Please design the support that carries a stop bar above the base deck of a small indoor robot. The bar sticks out sideways through the shell, and a swinging arm comes to rest against it.

Take the deck's top face as zero and the support's middle as x = 0, with x outward. The deck is 6 mm plywood with two 4 mm holes at x = -12 and +12. The bar is 8 x 8 mm, lies along x with its underside at 47 mm, and has 4 mm holes at the same two places.

If someone bumps the arm, it pushes the bar horizontally, across its length, with 28 N at x = 86 and 52 mm up. The shell's inside is 28 mm outboard of the middle. Dry indoor use. We need two in the one robot we build.

The support fills a fixed 47 mm between deck and bar and has to resist bending and twist. For two pieces, flat ABS bar sawn to length and drilled in a jig is enough.

The section is 40 x 8 mm. The 8 mm matches the bar. The bump bends the stand across this thin side: 28 x 52 = 1,460 N mm on 40 x 8²/6 = 427 mm³ gives 3.4 MPa, low for ABS.

The joints decide more. Each end has two 2.8 mm pilot holes, 14 mm deep and 24 mm apart, for 3.5 mm thread-forming screws. The twist, 28 x 86 = 2,400 N mm, puts 100 N of shear on each. The bending pries on a lever of only 4 mm, so each lower screw is pulled with about 180 N. That pull should be tested in a sample. The 40 mm width leaves 6.6 mm of plastic beyond each hole.

CAD program (CadQuery, mm):

```python
"""Outrigger stand."""

import cadquery as cq

PITCH = 8
PILOT = 2.8
PILOT_DEPTH = 14
DECK_Z = 75
DECK_T = 6
DECK_TOP = DECK_Z + DECK_T
POST_T = 8
OUTRIGGER_Z = 132
STAND_W, STAND_SPAN, STAND_H = 40, 3 * PITCH, OUTRIGGER_Z - PITCH / 2 - DECK_TOP
STAND_PAIR = (-STAND_SPAN / 2, STAND_SPAN / 2)


def pilots(z):
    """Pegs for the blind pilot holes, from height z up."""
    return (
        cq.Workplane("XY", origin=(0, 0, z))
        .pushPoints([(x, 0) for x in STAND_PAIR])
        .circle(PILOT / 2)
        .extrude(PILOT_DEPTH)
    )


result = (
    cq.Workplane("XY")
    .box(STAND_W, POST_T, STAND_H, centered=(True, True, False))
    .cut(pilots(0))
    .cut(pilots(STAND_H - PILOT_DEPTH))
)
```
